Each sample line of a vacuum manifold has a hand-turned valve; this is its housing. The datum is where the vertical flow crosses the plug's axis. The plug's cone is 4.08 mm across there, held within 0.0375 mm either way, tapers 1:25, widening toward the knob, and seals up to 2 mm each side. Its shank is up to 4.3 mm thick, and its sprung tail hooks behind a face 6.5 mm back. The rim of its 12.4 mm knob stands 8.25 mm in front of the datum; two 60 degree lugs on it reach to 6.2 mm in front of the datum, and must be stopped after 90 degrees. A cartridge with a male Luer slip (tip 3.96 mm, 6% taper) is pressed in above with 25 N; below is a female Luer, mouth 4.29 mm. Valves stand 20 mm apart. The passage must be at least 1.5 mm, for solvents and trace samples; 12,000 a year.

A housing with two Luers, a sealing cone and stops in one piece calls for moulding, and at 12,000 a year that pays. Medical PP suits the samples.

The seat is 4.00 mm at the datum, which makes the plug 0.08 mm tight. The seat must be held as close as the plug, within 0.0375 mm either way, which leaves at least 0.005 mm. One polished slide forms it, so no seam crosses the seal. Past the sealing length it opens to 4.4 mm and clears the shank.

The collar is 15 mm across, leaving 5 mm to its neighbour. Two 150 degree pockets in its face take the 60 degree lugs and leave 90 degrees of turn; the ribs between them are the stops.

The flow bore is 1.6 mm. The lower Luer's tip is 18 mm down and seats 6 mm, so the mating mouth lies 12 mm below the datum and the collar clears it by 4.5 mm. The upper mouth is 11.5 mm up, above the collar.

CAD program (CadQuery, mm):

```python
"""Stopcock body. The flow runs along z; the plug lies along y, its handle toward -y."""

import cadquery as cq

EDGE = 0.5
TOOL_DRAFT = 0.22  # a side, over a moulded hub, handle or bore
LUER_TIP, LUER_MOUTH, LUER_TAPER, LUER_L = 3.96, 4.29, 0.06, 8
COCK_UP, COCK_DOWN, COCK_HUB_D, COCK_STEM_D, COCK_BORE = 11.5, 18, 6.4, 5.4, 1.6
BARREL_D, BARREL_BACK = 6, 6.5
DISC_D, DISC_FROM, DISC_TO = 15, 4.5, 8
PLUG_D = 4
PLUG_TAPER = 0.04
BAND = 2
JOURNAL_D = 4.4
HANDLE_D = 12.4
LUG_ARC, LUG_H, LUG_PLAY, COCK_TURN = 60, 1.8, 0.25, 90  # quarter-turn stop
LUG_STARTS = (LUG_ARC / 2, LUG_ARC / 2 + 180)


def revolved(profile):
    """A body of revolution about z from a list of (radius, z)."""
    return cq.Workplane("XZ").polyline(profile).close().revolve(360, (0, 0, 0), (0, 1, 0))


def plug_revolved(profile, arc=360):
    """A body of revolution about the plug's axis from a list of (radius, distance toward the handle)."""
    points = [(r, -d) for r, d in profile]
    return cq.Workplane("XY").polyline(points).close().revolve(arc, (0, 0, 0), (0, -1, 0))


def luer_cone(tip):
    """Male Luer that points down, from its root to its tip."""
    return [((LUER_TIP + LUER_TAPER * LUER_L) / 2, tip + LUER_L), (LUER_TIP / 2, tip)]


def luer_socket(mouth):
    """Female Luer that opens upward, from its floor to its mouth."""
    return [((LUER_MOUTH - LUER_TAPER * LUER_L) / 2, mouth - LUER_L), (LUER_MOUTH / 2, mouth)]


def seat(z, tight=0):
    """A point of the stopcock's cone, z from the flow toward the handle."""
    return (PLUG_D + tight + PLUG_TAPER * z) / 2, z


def seat_core():
    """The body's bore: the cone, then the journal."""
    return plug_revolved([
        (0, -BARREL_BACK), seat(-BARREL_BACK), seat(BAND), (JOURNAL_D / 2, BAND + EDGE),
        ((JOURNAL_D + TOOL_DRAFT / 2) / 2, DISC_TO), (0, DISC_TO),
    ])


# hub above, stem and male Luer below
body = revolved([
    (0, COCK_UP), (COCK_HUB_D / 2 - TOOL_DRAFT, COCK_UP), (COCK_HUB_D / 2, 0),
    (COCK_STEM_D / 2, 0), *luer_cone(-COCK_DOWN), (0, -COCK_DOWN),
])

# barrel and disc
body = body.union(plug_revolved([
    (0, -BARREL_BACK), (BARREL_D / 2, -BARREL_BACK), (BARREL_D / 2, DISC_FROM),
    (DISC_D / 2, DISC_FROM + EDGE), (DISC_D / 2, DISC_TO), (0, DISC_TO),
]))
body = body.cut(seat_core())

# the lugs' pockets, which leave two ribs as stops
pocket_in, pocket_out = COCK_HUB_D / 2, HANDLE_D / 2 + LUG_PLAY
pocket_floor = DISC_TO - LUG_H - LUG_PLAY
pocket = plug_revolved(
    [(pocket_in, pocket_floor), (pocket_out, pocket_floor), (pocket_out, DISC_TO), (pocket_in, DISC_TO)],
    COCK_TURN + LUG_ARC,
)
for start in LUG_STARTS:
    body = body.cut(pocket.rotate((0, 0, 0), (0, -1, 0), start))

# flow bore and female Luer
body = body.cut(revolved([
    (0, -COCK_DOWN), (COCK_BORE / 2 + TOOL_DRAFT, -COCK_DOWN), (COCK_BORE / 2, 0),
    (COCK_BORE / 2, COCK_UP - LUER_L), *luer_socket(COCK_UP), (0, COCK_UP),
]))

result = body
```
